The shaft of an outrunner motor that turns anticlockwise, seen from above. Heights are from the motor's mounting face, in mm.

- It runs in two bearings of 4 bore, at heights 1 to 5 and 6.6 to 10.6. The rotor must lift out by hand once one M2 x 4 screw, with a 0.5 washer, is removed from below.
- Above the upper bearing lie a 0.3 shim and an O-ring of 4 bore and 1 cord, to be squeezed to 0.8.
- An aluminium rotor cap has a 5.5 bore from 12.5 to 17.2 and is fixed permanently.
- The propeller occupies 17.2 to 24.2, with a 5.03 bore.
- An M5 lock nut sits on it, its nylon ring at 30.4 to 32.0. Running must tighten the nut.
- Thrust is 10.5 N upward, peak torque 0.125 N m, top speed 27,000 rpm, in dusty air.

Drag pushes the propeller clockwise relative to this shaft, so a right-hand M5 thread tightens in flight. The shaft is turned from 420 stainless, which can be hardened, and its journal is ground.

The journal is 3.99 mm, so it slides in the bearings. Its lower end is flush with the lower bearing at height 1, where the screw clamps the washer. Thrust then passes into that bearing's inner ring. The M2 thread is 4.5 mm deep for 3.5 mm of screw.

A 7.5 mm collar starts at 11.7, which is 10.6 + 0.3 + 0.8, and so sets the O-ring's squeeze. Its other face stops the cap at 12.5, and the nut draws the two together. The cap's seat is 5.53 mm, a 0.03 mm press.

Above it a plain 5 mm length centres the propeller. The thread begins at 23.6, below the hub's top, so the nut can always clamp. Braking the motor works to loosen the nut, and the nylon ring must then hold it. The shaft therefore ends at 33.6: its end chamfer starts at 33.0, so the full thread reaches 1 mm past the ring. With a shaft 2 mm shorter, the chamfer would start at 31.0, and only 0.6 mm of the ring's 1.6 mm would grip the full thread.

The part in CadQuery (millimetres):

```python
"""Shaft RH. Its threads are drawn as plain cylinders."""

import cadquery as cq

M2, M3, M5, M8_FINE = 2, 3, 5, 8
PITCH = {M2: 0.4, M3: 0.5, M5: 0.8, M8_FINE: 0.5}
BEARING_ID = 4
LOWER_BEARING_Z = 1
TUBE_TOP = 10.6
LEAD_IN = 0.3
SEAT_Z = 17.2
HUB_BORE = 5.5
HUB_PRESS = 0.03
BOSS_Z = 12.5
SHIM_T = 0.3
SQUEEZED = 0.8
COLLAR_D, COLLAR_Z = 7.5, TUBE_TOP + SHIM_T + SQUEEZED
SHAFT_TOP, THREAD_Z, RELIEF_D, RELIEF_W = 33.6, 23.6, 3.9, 1.6  # the full thread reaches right through the nut's nylon ring
JOURNAL_FIT = -0.01  # it slides in the bearings: with its screw out, the rotor lifts off
SHAFT_THREAD, SHAFT_DRILLED = 4.5, 5.7


def turned(profile):
    """A solid of revolution about z through (diameter, z)."""
    return (
        cq.Workplane("XZ")
        .polyline([(d / 2, z) for d, z in profile])
        .close()
        .revolve(360, (0, 0), (0, 1))
    )


def tapped(size, thread, drilled):
    """Profile of a blind tapped hole from its mouth: (diameter, depth), ending in the drill's point."""
    core = size - PITCH[size]
    return [(size, 0), (size, thread), (core, thread), (core, drilled), (0, drilled + 0.3 * core)]


journal, seat, hub_top = BEARING_ID + JOURNAL_FIT, HUB_BORE + HUB_PRESS, SEAT_Z - LEAD_IN
shaft = turned([(0, LOWER_BEARING_Z), (journal - 2 * LEAD_IN, LOWER_BEARING_Z), (journal, LOWER_BEARING_Z + LEAD_IN), (journal, COLLAR_Z),
                (COLLAR_D, COLLAR_Z), (COLLAR_D, BOSS_Z),  # the nut draws this collar against the bell
                (seat, BOSS_Z), (seat, hub_top - LEAD_IN), (M5, hub_top),
                (M5, THREAD_Z - RELIEF_W), (RELIEF_D, THREAD_Z - RELIEF_W), (RELIEF_D, THREAD_Z), (M5, THREAD_Z),
                (M5, SHAFT_TOP - 2 * LEAD_IN), (M5 - 4 * LEAD_IN, SHAFT_TOP), (0, SHAFT_TOP)])
shaft = shaft.cut(turned([(d, LOWER_BEARING_Z + z) for d, z in [(0, 0), *tapped(M2, SHAFT_THREAD, SHAFT_DRILLED)]]))

result = shaft
```
